- Job: shoe the foot of a tapered wooden cabinet leg, so that the wood never touches a wet floor.
- The leg ends in a shoulder 19.1 mm across. A tenon, 14 mm in diameter and 24 mm long, sticks out below it.
- The leg's taper, if continued, would reach 16 mm at a point 32 mm below the shoulder. The floor is at that level, and the outline should carry on unbroken.
- The leg's axis leans 10° from the vertical.
- Worst load on one leg, with a child leaning on the cabinet's corner: 500 N.
- It is seen from close by, and it must not scratch floors.
- 240 a year.

Free-cutting brass suits wet floors, polishes well and turns quickly from bar, mouth outward, in one chucking.

The outside continues the leg: 19.1 mm at the mouth, tapering towards 16 mm over 32 mm. Because the leg leans, the shoe stands on the rim of its end face. A 2 mm chamfer would bring that rim in, but leave it a sharp corner of about 136°. The shoe would bear on one point of that corner, and scratch the floor when the cabinet is pushed. So the rim has a 2 mm radius, polished, and the leaning shoe stands on a smooth round. At 10° it touches the floor only 0.35 mm outside the flat of the end face, so the round is polished after parting off, together with the flat's edge.

The bore is 14.2 mm, which leaves 0.1 mm all round the tenon for glue. It is 25 mm deep, 1 mm more than the tenon, so the leg's shoulder closes on the mouth and carries the load. The ring there has 128 mm², and 500 N makes 3.9 MPa on the end grain, which beech bears easily.

Below the bore 7 mm of solid brass remain. The wall is thinnest at the bore's end, at about 1.2 mm.

CAD program (build123d, mm):

```python
"""Ferrule."""

import math
from build123d import *

UP = (Align.CENTER, Align.CENTER, Align.MIN)
DOWN = (Align.CENTER, Align.CENTER, Align.MAX)


def sin(degrees):
    return math.sin(math.radians(degrees))


def cos(degrees):
    return math.cos(math.radians(degrees))


BASE_TOP = 190
BASE_T = 18
LEG_SPLAY, LEG_TOP_D, LEG_FOOT_D, FERRULE_H, LEG_TENON = 10, 32, 16, 32, (14, 24)
FERRULE_BORE = LEG_TENON[0] + 0.2
LEG_DROP = 9
LEG_L = round((BASE_TOP - BASE_T - LEG_DROP - (LEG_FOOT_D / 2 - 2) * sin(LEG_SPLAY)) / cos(LEG_SPLAY), 1)


def drill(frames, d, depth):
    """Holes that run down from each frame."""
    with Locations(*frames):
        Cylinder(d / 2, depth, align=DOWN, mode=Mode.SUBTRACT)


def leg_radius(drop):
    return (LEG_TOP_D + (LEG_FOOT_D - LEG_TOP_D) * drop / LEG_L) / 2


with BuildPart() as ferrule:
    Cone(LEG_FOOT_D / 2, leg_radius(LEG_L - FERRULE_H), FERRULE_H, align=UP)
    fillet(ferrule.edges().sort_by(Axis.Z)[0], 2)  # polished: the leaning shoe stands on this round
    drill([Pos(0, 0, FERRULE_H)], FERRULE_BORE, LEG_TENON[1] + 1)

result = ferrule.part
```
